The cradle of a panel lift rocks 10° each way about a 10 mm pin, and one compression spring centres it. The spring lies crosswise, its middle 78 mm above the pin. It is 28 mm outside, of 4 mm wire, and is held at 56 mm. At full rock it pushes with 730 N.

Two upright plates, 1 mm apart, share the spring: one on the fixed post, one on the rocking part. Whichever way the cradle rocks, they must squeeze it between them. Design the rocking one.

Measure from the pin. The plate is welded to the ends of two 3 mm walls, whose outsides lie 33 mm either side and which run from 13.5 mm below to 19 mm above. Just in front of it a latch swings about the same pin to a stud 40 mm up and 21 mm to one side, and fingers must reach it from behind. The sheet lies 115 mm up. 3,000 a year.

If both plates hold the spring in matching windows, rocking either way brings one end of each window toward the other, and a single spring centres the cradle both ways.

The plate is 4 mm S235, laser-cut. Its window is 56 × 34 mm, so the spring just fits in length and has 1 mm below and 5 mm above. A nose at each end, 17 mm wide, stands 4 mm into the spring's 20 mm bore and keeps it from falling out.

The room above is for the full rock. At 10° the two windows slope against each other, and with only 1 mm above the spring the top edge of each would cut about 2.5 mm into its far end, so the cradle would bind before it got there. The window's top edge is therefore 4 mm higher, at 97 mm above the pin, which leaves 1.5 mm at full rock. The plate's top at 105 mm keeps 8 mm of metal over the window. The fixed plate needs the same window, up to 97 mm, and the same top at 105 mm, and its designer is asked for both. At full rock its corner then reaches 109 mm toward the sheet, still under it.

At the bottom the plate is 66 mm wide, to meet the two walls. Between 32 and 46 mm above the pin it narrows to 26 mm, which frees the latch's end for the fingers. That waist must carry the spring's push: 730 N acts 46 mm above its lower end, and 33.6 Nm on a 26 × 4 mm section gives 75 MPa.

Above, it widens again to 72 mm, with 8 mm of metal at the window's sides. It ends at 105 mm, under the sheet. The pin passes through an 11 mm hole.

CAD program (OpenSCAD, mm):

```openscad
// Rocker window.

$fn = 96;

MAST_TOP = 1825;
HINGE_Z = 1858;
ROCK = 10;
ROCK_Z = -8;
COLLAR_T = 6;
ROCKER_W = 66;
ROCKER_T = 3;
ROCKER_TOP = 17;
ROCK_SPRING = [28, 4, 6, 66];  // one spring, squeezed either way
ROCK_SPRING_L = 56;
ROCK_SPRING_ARM = 78;
WINDOW_T = 4;
WINDOW_NOSE = [4, 17];
WINDOW_RISE = 4;  // more room above the spring, as the two windows slope against each other at full rock
WINDOW_HOLE = 11;
WINDOW_SIDE = [[13, 32], [13, 46], [36, 56], [36, 105]];  // from the rock pin; the waist leaves the latch free to the fingers
ROCKER_NOSE = ROCKER_TOP - 2 * ROCKER_T;
COLLAR_TOP = MAST_TOP + COLLAR_T - HINGE_Z;
ROCKER_FOOT = ROCK_Z - (ROCK_Z - COLLAR_TOP - ROCKER_W / 2 * sin(ROCK)) / cos(ROCK);
foot = ROCKER_FOOT + 1;

side = concat(
    [[ROCKER_W / 2, foot - ROCK_Z], [ROCKER_W / 2, ROCKER_NOSE - ROCK_Z]],
    WINDOW_SIDE
);

module rounded_rect(size, r) {
    offset(r = r) offset(delta = -r) square(size, center = true);
}

module outline() {
    // inner corners, then outer corners
    offset(r = -WINDOW_T) offset(delta = WINDOW_T)
        offset(r = WINDOW_T) offset(delta = -WINDOW_T)
            polygon(concat(side, [for (i = [len(side) - 1 : -1 : 0]) [-side[i][0], side[i][1]]]));
}

module hole() {
    circle(d = WINDOW_HOLE);
}

module window() {
    translate([0, ROCK_SPRING_ARM + WINDOW_RISE / 2])
        rounded_rect([ROCK_SPRING_L, ROCK_SPRING[0] + 2 + WINDOW_RISE], 1);
}

module noses() {
    for (x = [-ROCK_SPRING_L / 2, ROCK_SPRING_L / 2])
        translate([x, ROCK_SPRING_ARM])
            rounded_rect([2 * WINDOW_NOSE[0], WINDOW_NOSE[1]], 3);
}

module plate() {
    linear_extrude(height = WINDOW_T) {
        difference() {
            outline();
            hole();
            window();
        }
        noses();
    }
}

plate();
```
